Design the bumper that runs right round a 100 kg hospital robot and takes knocks at just over 1 m/s, about 54 J. Heights are from the floor. It fits on a base plate whose edge lies from 50 to 60 mm, with an upright wall 4 mm inside that edge, 4 mm thick and 100 mm high at its top. A painted shell begins at 116.6 mm, 22 mm inside the plate's edge, and slides off forwards over the bumper. The plate is 552 mm wide; its nose has a radius of 108 centred 390 ahead of the widest line, its sides 645, then flanks of 258, corners of 168 and a back of 518, whose middle lies 253 behind the widest line. Eight skids, 34 mm across, stand under the plate with their middles on a line 18 mm inside its edge: on each side at 320, 480 and 580 mm along that line from the nose, and at 160 from the back. Inside the wall the flanges of the rear drives, from 100 to 111 mm high, come within 22.9 mm of the plate's edge. The robot may be 650 mm wide in all. Its rear balls touch the floor 213 mm inside the plate's rear edge, and it climbs 1:12 ramps. Disinfectant is wiped over it daily; 100 a year.

A closed ring with no joint suits both the wiping and the tight nose, so it is press-moulded in EPDM and stretched over the plate. The lower belt stands 19 mm beyond the plate's edge, which puts 23 mm of rubber in front of the wall and makes the robot 590 wide. Above 70 mm the section steps back, so the belt touches first.

It holds itself on. A lip reaches over the wall's top, and eight lugs, each 70 mm long, hook 4 mm under the plate. Their lower faces slope, so they ride over the edge as the ring is pushed down, and short lugs stretch more easily than a full hook would.

The foot stays 32 mm off the floor. At the bottom of a ramp the rear overhang of 232 mm dips by 19. The top ends at 116, just under the sliding shell.

The part in CadQuery (millimetres):

```python
"""Bumper. z is the height above the floor, and the nose points to -y. BASE_PLAN is the plate's edge drawn in by 18, with its widest line at y = -60."""

import math
import cadquery as cq

BASE_PLAN = (-60, 258, (480, 90), (235, 500, 150, 240, 0))
BUMPER_TOP = 116
BUMPER_SECTION = [(18, 32, 0), (37, 32, 9), (37, 70, 7), (31.5, 73, 1), (31, 86, 5), (23, 89, 2), (23, BUMPER_TOP, 12), (-4.5, BUMPER_TOP, 1), (-4.5, 101, 0), (14, 101, 0), (14, 60, 0), (18, 60, 0)]  # out from the plan, z, radius
BUMPER_LUG, BUMPER_LUG_L, BUMPER_LUG_RUNS = [(20, 34, 0), (20, 50, 0), (14, 50, 0), (14, 46, 0)], 70, (120, 400, -280, -60)  # they hook under the base plate
PLATE_Z = 50
SIDES = (-1, 1)


def polar(r, degrees):
    return r * math.cos(math.radians(degrees)), r * math.sin(math.radians(degrees))


def rounded_outline(corners):
    """A sketch through (x, y, radius) corners."""
    sketch = cq.Sketch().polygon([c[:2] for c in corners + corners[:1]])
    for x, y, r in corners:
        if r:
            sketch = sketch.reset().vertices(cq.selectors.NearestToPointSelector((x, y, 0))).fillet(r)
    return sketch.reset()


def quarter(half, deep, face, corner=None, side=None, draft=0):
    """Tangent arcs (x, y, radius, from, to) from the middle of a face round to the widest line."""
    first = (0, deep - face)
    if corner is None:
        side = (half**2 + first[1] ** 2 - face**2) / (2 * (half - face))
        turn = math.degrees(math.atan2(side - half, first[1]))
        return [(*first, face, 0, turn), (half - side, 0, side, turn, 90)]
    last = (half - polar(side, draft)[0], -polar(side, draft)[1])
    apart, way = math.dist(first, last), math.degrees(math.atan2(last[1] - first[1], last[0]))
    swing = math.degrees(math.acos((apart**2 + (face - corner) ** 2 - (side - corner) ** 2) / (2 * apart * (face - corner))))
    middle = max(((polar(face - corner, way + k * swing)[0], first[1] + polar(face - corner, way + k * swing)[1]) for k in SIDES), key=sum)
    a, b = (math.degrees(math.atan2(middle[0] - c[0], middle[1] - c[1])) for c in (first, last))
    return [(*first, face, 0, a), (*middle, corner, a, b), (*last, side, b, 90 - draft)]


def arcs(plan):
    """The plan's +x half, from nose to back; an angle is that of the outward normal, from -y."""
    y, half, front, rear = plan
    return [(cx, y - cy, r, a, b) for cx, cy, r, a, b in quarter(half, *front)] + [(cx, y + cy, r, 180 - b, 180 - a) for cx, cy, r, a, b in quarter(half, *rear)[::-1]]


def on_arc(arc, angle):
    return arc[0] + polar(arc[2], angle)[1], arc[1] - polar(arc[2], angle)[0]


def outline(plan):
    half = arcs(plan)
    nose, back = half[0], half[-1]
    ring = [(-x, y, r, -b, -a) for x, y, r, a, b in half[-2:0:-1]] + [(*nose[:3], -nose[4], nose[4])] + half[1:-1] + [(*back[:4], 360 - back[3])]
    starts = [on_arc(arc, arc[3]) for arc in ring]
    path = cq.Workplane("XY").moveTo(*starts[0])
    for arc, end in zip(ring, starts[1:] + starts[:1]):
        path = path.threePointArc(on_arc(arc, (arc[3] + arc[4]) / 2), end)
    return path.wire()


def station(plan, run, z, side=1):
    """The point and outward normal at a run along the plan from its nose; a negative run counts from its back."""
    lengths = [arc[2] * math.radians(arc[4] - arc[3]) for arc in arcs(plan)]
    run %= sum(lengths)
    for arc, length in zip(arcs(plan), lengths):
        if run <= length:
            angle = arc[3] + math.degrees(run / arc[2])
            x, y = on_arc(arc, angle)
            return cq.Vector(side * x, y, z), cq.Vector(side * polar(1, angle)[1], -polar(1, angle)[0], 0)
        run -= length


def upright(at, way):
    """A plane with z that way and y upward."""
    return cq.Plane(origin=at, xDir=cq.Vector(0, 0, 1).cross(way), normal=way)


nose = cq.Plane(origin=(*on_arc(arcs(BASE_PLAN)[0], 0), 0), xDir=(0, -1, 0), normal=(-1, 0, 0))
path = outline(BASE_PLAN)

# it is stretched over the plate's edge, and comes off the same way
bumper = cq.Workplane(nose).placeSketch(rounded_outline(BUMPER_SECTION)).sweep(path, transition="transformed")
hook = cq.Workplane(nose).placeSketch(rounded_outline(BUMPER_LUG)).sweep(path, transition="transformed")

for side in SIDES:
    for run in BUMPER_LUG_RUNS:
        block = cq.Workplane(upright(*station(BASE_PLAN, run, PLATE_Z, side))).box(BUMPER_LUG_L, BUMPER_LUG_L, BUMPER_LUG_L)
        bumper = bumper.union(hook.intersect(block))

result = bumper
```
